Please design the axle for a quadcopter's rear arm hinge. Take z = 0 at the frame's seat, positive into the arm's hub.

The hub is printed plastic with a 9.0 mm bore up to z = 8.2, which then narrows evenly to 7 mm at z = 8.8. Two steel pins of 2.5 mm cross it, centred 5.25 mm either side of the axis at z = 4.5. On the frame's side the axle passes a 9.4 mm hole and a ball bearing of 9 mm bore, from z = -13.5 to -7.5. It must slide 2.8 mm there when the user pulls the arm out to fold it.

Beyond the bearing come a 1.2 mm seat and a spring 10 mm long, which pushes away from the bearing with 28 N, rising to 39 N. The axle holds the spring's far end by an 8 mm E-clip, 1 mm thick. Three motor leads of 1.8 mm run along the axis and must not chafe. The hinge's teeth carry the torque. 100 a year.

Leads on the axis mean a hollow axle. Three of 1.8 mm make a bundle 3.9 mm across, and a 6.4 mm bore passes them easily; its ends are chamfered so they don't cut.

That leaves only 0.8 mm of wall under the 8 mm grooves, so I turn the part from 303 stainless. At a groove 39 N on 18 mm² is about 2 MPa.

Two fits sit on one axis. The stem is 8.97 mm and slides in the bearing; the nose is 9.05 mm and presses into the hub, with a taper to start it. A press in plastic may relax, so a groove in the nose takes the two cross pins, and its upper edge bears on them against the spring's pull.

The clip's groove, 1.1 mm wide, starts at z = -25.7, which leaves the spring its 10 mm. Another 1.5 mm of stem beyond brings the length to 35.7 mm.

CAD program (CadQuery, mm):

```python
"""Hub spindle. A rear arm's hollow axle, pressed and pinned into the hub. It slides in the 699 bearing, and carries the motor's leads"""

import cadquery as cq

BEARING_W = 6
CLIP_GROOVE = 8
CLIP_T = 1
HUB_GAP = 0.5
SHOULDER_Z = -7.5
SPINDLE_D = 8.97
SPINDLE_NOSE_D = 9.05
SPINDLE_BORE = 6.4
SPINDLE_TOP = 8.5
KEY_Z = 4.5
KEY_GROOVE = 2.5
SPRING_L = 10
SPRING_SEAT_T = 1.2
REAR_BEARING_Z = SHOULDER_Z - BEARING_W
CLIP_Z = REAR_BEARING_Z - SPRING_SEAT_T - SPRING_L - CLIP_T
SPINDLE_END = CLIP_Z - 1.5
SPINDLE_GROOVES = [(CLIP_Z, CLIP_T + 0.1), (KEY_Z + 1 - KEY_GROOVE, KEY_GROOVE)]  # z and width

bore, stem, nose, groove = SPINDLE_BORE / 2, SPINDLE_D / 2, SPINDLE_NOSE_D / 2, CLIP_GROOVE / 2
spindle = (
    cq.Workplane("XZ")
    .polyline([(bore + 0.3, SPINDLE_END), (stem - 0.3, SPINDLE_END), (stem, SPINDLE_END + 0.3), (stem, HUB_GAP), (nose, HUB_GAP + 0.3), (nose, SPINDLE_TOP - 1),
               (groove, SPINDLE_TOP), (bore + 0.3, SPINDLE_TOP), (bore, SPINDLE_TOP - 0.3), (bore, SPINDLE_END + 0.3)])
    .close()
    .revolve(360, (0, 0, 0), (0, 1, 0))
)
for z, width in SPINDLE_GROOVES:
    spindle = spindle.cut(cq.Workplane("XY", origin=(0, 0, z)).circle(groove + 1).circle(groove).extrude(width))

result = spindle
```
